This part closes the left track's gear case and steadies two gear pins. Measure x toward the rear, y from the glass, z outward from the robot's centre plane. It sits on the housing's rim at z 92, held by 2.2 mm screws at (46.8, 40.4) and (17.6, 61.2). The 3 mm pins stand at (11.3, 38.2), ending at z 106.7, and at (−6.1, 48.2), ending at z 116.2. On a stall they push sideways with about 60 N and 20 N. Their gears are 30 mm across up to z 103.7, and 24 mm up to z 112.5. A 32 mm gear turns at (28.8, 26) up to z 98.2. A 9.8 mm worm enters along x at y 32.8, z 109.5, from a motor wall at x −19.3. From z 100 outward, a duct passes above and behind the line (48.4, 37.2), (27.2, 55.1), (3, 63.3). The chassis deck lies below at y 16, with a trough for the 32 mm gear. Stay inside z 123. Grease and damp air; 150,000 a year.

The pins must keep their centres under load in greasy, damp air. Glass-filled PBT is stiff and takes up little water, and it moulds in one shot.

The cover is a cap with 2 mm walls from z 92 to 118. Its sloping, rounded back follows the gears and stays under the duct. It is open toward the motor wall, where the worm enters, and open below, where the large gear runs out. Both open edges lean 4° so that the mould can shut on them without side slides.

Two bosses reach down from the roof to the pins. Their 3.15 mm seats let the cover slip on after the gears are in, and chamfers help it find them. They hold 2.7 and 3.4 mm of pin. The worse case is 60 N on 3 × 2.0 mm between the chamfers of seat and pin, 10 MPa.

The longer boss is cored from outside to avoid a thick lump of plastic.

The part in CadQuery (millimetres):

```python
"""Left gear cover."""

import math
import cadquery as cq

WALL = 2.0
DRAFT, FINE_DRAFT, SHUT_OFF = 1.0, 0.6, 4.0
PLAY, LEAD_IN = 0.3, 0.4
SMALL_CLEAR = 2.6
SMALL_BOSS = 4.8
DECK_Z = 16.0
UNIT_Z = DECK_Z + 1.4
BELT_R = 26.0
BELT_PITCH = 5.0
WHEEL_TEETH = 30
BELT_TEETH = 53
WHEEL_Y = (BELT_TEETH - WHEEL_TEETH) * BELT_PITCH / 4
MID_MODULE = 0.8
MID_TEETH = (14, 36)
OUT_MODULE, OUT_TEETH, OUT_SHIFT = 1.0, (12, 30), 0.35  # the shift is the pinion's
MID_ANGLE = 35.0
WORM_WHEEL_ANGLE = 30.0
MID_GEAR_W = 90.7
WORM_WHEEL_W = 98.5
PINION_L = 8.0
GEAR_PIN_D = 3.0
CASE_SPLIT, CASE_TOP, CASE_HEIGHT = 92.0, 116.0, 61.0
GEAR_COVER_SCREWS = [(-46.8, 40.4), (-17.6, 61.2)]
MOTOR_U = 22.5


def polar(radius, degrees, centre=(0, 0)):
    return centre[0] + radius * math.cos(math.radians(degrees)), centre[1] + radius * math.sin(math.radians(degrees))


DRIVE_AXIS = (-WHEEL_Y, BELT_R)
MID_AXIS = polar(OUT_MODULE * (sum(OUT_TEETH) / 2 + OUT_SHIFT), MID_ANGLE, DRIVE_AXIS)
WORM_WHEEL_AXIS = polar(MID_MODULE * sum(MID_TEETH) / 2, WORM_WHEEL_ANGLE, MID_AXIS)


def polygon(*corners):
    """Corners are (x, y) or (x, y, radius)."""
    points = [corner[:2] for corner in corners]
    outline = cq.Sketch().polygon(points + points[:1])
    for x, y, radius in (corner for corner in corners if len(corner) > 2):
        outline = outline.reset().vertices(cq.NearestToPointSelector((x, y, 0))).fillet(radius)
    return outline.reset()


def cone(axis, d, z0, z1, angle=DRAFT):
    """A round of diameter d at z0, narrowing by the draft angle on its way to z1."""
    height = abs(z1 - z0)
    end_radius = d / 2 - height * math.tan(math.radians(angle))
    return cq.Workplane(
        obj=cq.Solid.makeCone(d / 2, end_radius, height, cq.Vector(*axis, z0), cq.Vector(0, 0, z1 - z0))
    )


def gear_case(grow, front, bottom=UNIT_Z):
    """The outline of the gear train's room; it is open below and ends at the motor's wall."""
    return polygon(
        (-46 - grow, bottom),
        (front, bottom),
        (front, CASE_HEIGHT + grow),
        (-3 - 0.2 * grow, CASE_HEIGHT + grow, 14 + grow),
        (-26 - 0.5 * grow, 53 + 0.9 * grow, 20 + grow),
        (-46 - grow, 36 + 0.5 * grow, 16 + grow),
    )


def gear_cover_room():
    """The room under the gear cover, which runs out of its two open sides."""
    return (
        cq.Workplane("XY", origin=(0, 0, CASE_SPLIT))
        .placeSketch(gear_case(0, MOTOR_U - 2.8, UNIT_Z - 8))
        .extrude(CASE_TOP - CASE_SPLIT, taper=FINE_DRAFT)
    )


def gear_cover_ends():
    """The two open sides lean, so that the mould shuts on them."""
    x0, x1, y0, y1 = -80, MOTOR_U - 3.4, UNIT_Z, 90
    return (
        cq.Workplane("XY", origin=((x0 + x1) / 2, (y0 + y1) / 2, CASE_SPLIT))
        .rect(x1 - x0, y1 - y0)
        .extrude(CASE_TOP + WALL - CASE_SPLIT, taper=SHUT_OFF)
    )


def make_right_gear_cover():
    screws = cq.Workplane("XY", origin=(0, 0, CASE_SPLIT)).pushPoints(GEAR_COVER_SCREWS)
    cover = (
        cq.Workplane("XY", origin=(0, 0, CASE_SPLIT))
        .placeSketch(gear_case(WALL, MOTOR_U - 3.4))
        .extrude(CASE_TOP + WALL - CASE_SPLIT, taper=FINE_DRAFT)
        .union(screws.circle((SMALL_BOSS + 2) / 2).extrude(WALL))
        .cut(gear_cover_room())
        .intersect(gear_cover_ends())
        .cut(screws.circle(SMALL_CLEAR / 2).extrude(WALL))
    )
    for axis, end in ((MID_AXIS, MID_GEAR_W + PINION_L + 5), (WORM_WHEEL_AXIS, WORM_WHEEL_W + PINION_L + 6)):
        mouth, floor, d = end + PLAY, end + 4.1, GEAR_PIN_D + 0.15
        cover = (
            cover.union(cone(axis, GEAR_PIN_D + 3.4, CASE_TOP, mouth))
            .cut(cq.Workplane("XY", origin=(*axis, mouth)).circle(d / 2).extrude(floor - mouth))
            .cut(cone(axis, d + 2 * LEAD_IN, mouth, mouth + LEAD_IN, 45))
        )
    return cover.cut(cone(MID_AXIS, GEAR_PIN_D + 0.4, CASE_TOP + WALL, MID_GEAR_W + PINION_L + 10.7))


result = make_right_gear_cover().mirror("YZ")
```
